A survey boat's mast must stand plumb on a deck that slopes. One piece goes between the mast's foot and the deck, and another under the deck, so that nuts inside also find a square face.

1. The deck is ASA, 4 mm thick, and slopes 6.1° fore and aft at the mast.
2. The foot has a round flange 56 mm in diameter, with four M4 screws on a 43 mm circle, each 45° off the fore-and-aft line. They pass through both pieces and the deck.
3. On the mast's axis, a cable connector with an M12 thread also passes through. The thread has two flats, 10.5 mm apart, and must be kept from turning, with the flats parallel to the fore-and-aft line and so at 45° to the four screws.
4. A knock on the mast brings 6.6 N m to the foot.
5. Outdoors in full sun, 5 to 42 °C, wet.
6. Fifty pieces a year; one design for both places is preferred.

Above and below the deck the slope is the same, so a single wedge, turned over, serves both places. I print it solid in ASA, lying on its flat face: the angle costs nothing, the material stands sun, and it bonds to the deck.

The wedge is 56 mm across, like the foot's flange, and so gives the moment its full base. Its mean height is 6 mm. At 6.1° that runs from 3 mm at the thin edge to 9 mm at the thick one, so the thin edge remains solid enough to print and handle.

Four 4.5 mm holes on the 43 mm circle take the foot's screws, which also fix the wedge's angle about the mast. The middle hole is 12.2 mm round with flats 10.7 mm apart. It keys the connector's thread, so the screws set the connector's direction too, and its nut can be tightened without holding the other end.

The part in CadQuery (millimetres):

```python
"""Mast wedge."""

import math
import cadquery as cq

LENGTH = 1000
END = LENGTH / 2
STATIONS = (-END, -250, 0, 250, END)
CROWN = (258, 313, 335, 313, 258)
KEY_FLATS = 10.5
KEY_PLAY = 0.2
PORT_HOLE = 12.2
MAST_Y = 148
FOOT_D = 56
FOOT_PCD = 43
MAST_WEDGE = (FOOT_D, PORT_HOLE, 6)
CLEAR = {3: 3.4, 4: 4.5, 5: 5.5, 6: 6.6}


def batten(xs, ys):
    """The fair curve through a table of offsets."""
    gaps, bend = [b - a for a, b in zip(xs, xs[1:])], [0.0] * len(xs)
    for _ in range(40):
        for i, (a, b) in enumerate(zip(gaps, gaps[1:]), 1):
            kink = (ys[i + 1] - ys[i]) / b - (ys[i] - ys[i - 1]) / a
            bend[i] = (6 * kink - a * bend[i - 1] - b * bend[i + 1]) / (2 * (a + b))
        bend[0], bend[-1] = bend[1], bend[-2]

    def curve(x):
        i = sum(x >= station for station in xs[1:-1])
        b = (x - xs[i]) / gaps[i]
        a = 1 - b
        return a * ys[i] + b * ys[i + 1] + ((a ** 3 - a) * bend[i] + (b ** 3 - b) * bend[i + 1]) * gaps[i] ** 2 / 6
    return curve


crown_z = batten(STATIONS, CROWN)


def slope(curve, x, step=1e-3):
    return (curve(x + step) - curve(x - step)) / (2 * step)


MAST_SLOPE = abs(slope(crown_z, MAST_Y))  # fall of the deck along its centreline at the mast


def keyed(d, height, play=0):
    """A fitting's thread with its two flats, or with play the hole for it."""
    flats = cq.Workplane("XY").rect(2 * d, KEY_FLATS + play).extrude(height)
    return cq.Workplane("XY").circle(d / 2).extrude(height).intersect(flats)


def make_mast_wedge():
    """The foot's screws set its angle about the mast, and its middle hole sets the connector's.

    Drawn as it lies under the deck, flat face down at z = 0; x runs aft along the slope, and the thick edge is at -x.
    Above the deck it is turned over, with the thick edge aft.
    """
    d, bore, height = MAST_WEDGE
    pitch = FOOT_PCD / math.sqrt(2)
    above = (
        cq.Workplane("XZ")
        .polyline([
            (-d, height + d * MAST_SLOPE),
            (d, height - d * MAST_SLOPE),
            (d, 3 * height),
            (-d, 3 * height),
        ])
        .close()
        .extrude(d, both=True)
    )
    screws = cq.Workplane("XY").rarray(pitch, pitch, 2, 2).circle(CLEAR[4] / 2).extrude(2 * height)
    return (
        cq.Workplane("XY")
        .circle(d / 2)
        .extrude(2 * height)
        .cut(above)
        .cut(keyed(bore, 2 * height, KEY_PLAY))
        .cut(screws)
    )


result = make_mast_wedge()
```
